Exhaust air from a bioreactor is dried in a small upright condenser: gas rises in an inner tube, and tap water flows round it. This part is the outer wall of the water space.

Heights are from its lower end.
- Foot: a disc of 28.9 mm diameter, filling the space from 0 to 6 mm.
- Crown: a 28.9 mm spigot that reaches down to 94 mm, under a 32 mm shoulder at 96 mm.
- Inner tube: 22 mm outside, on the same axis.
- Two hose barbs with 5.9 mm spigots and 8 mm collars, both facing the front. Water enters low and leaves high, and must drain before sterilising.
- The nearest hose on the lid passes 24 mm from the axis.
- Water at up to 2 bar and 20 °C; steam at 121 °C when drained.
- All joints are permanent and watertight.
- Make 150 a year.

Foot and crown both have 28.9 mm spigots, so a standard 32 × 1.5 mm tube with its 29 mm bore slides over them and ends flush with the crown. It only has to be sawn to 96 mm and drilled. In 316L it can be TIG-welded to its neighbours and bears water and steam.

Pressure does not decide the wall: 2 bar gives 0.2 × 29 / (2 × 1.5) = 1.9 MPa. The 1.5 mm is there for the welds and for hoses being pushed onto the barbs.

Round the 22 mm inner tube the bore leaves a water space 3.5 mm wide.

The two 6 mm holes are in one side, 10 mm from either end. The lower one starts 1 mm above the foot's disc, so little water stays behind when the condenser is drained; more than 1 mm lower, and the disc would begin to cover it. Equal distances also mean that the tube cannot be welded in upside down.

CAD program (CadQuery, mm):

```python
"""Condenser shell."""

import cadquery as cq

SHELL_D = 32
SHELL_WALL = 1.5
SHELL_L = 96
WATER_Z = (10, 86)
SPOUT_D = 6

spouts = (
    cq.Workplane("XZ")
    .pushPoints([(0, z) for z in WATER_Z])
    .circle(SPOUT_D / 2)
    .extrude(SHELL_D)
)

shell = (
    cq.Workplane("XY")
    .circle(SHELL_D / 2)
    .circle(SHELL_D / 2 - SHELL_WALL)
    .extrude(SHELL_L)
    .cut(spouts)
)

result = shell
```
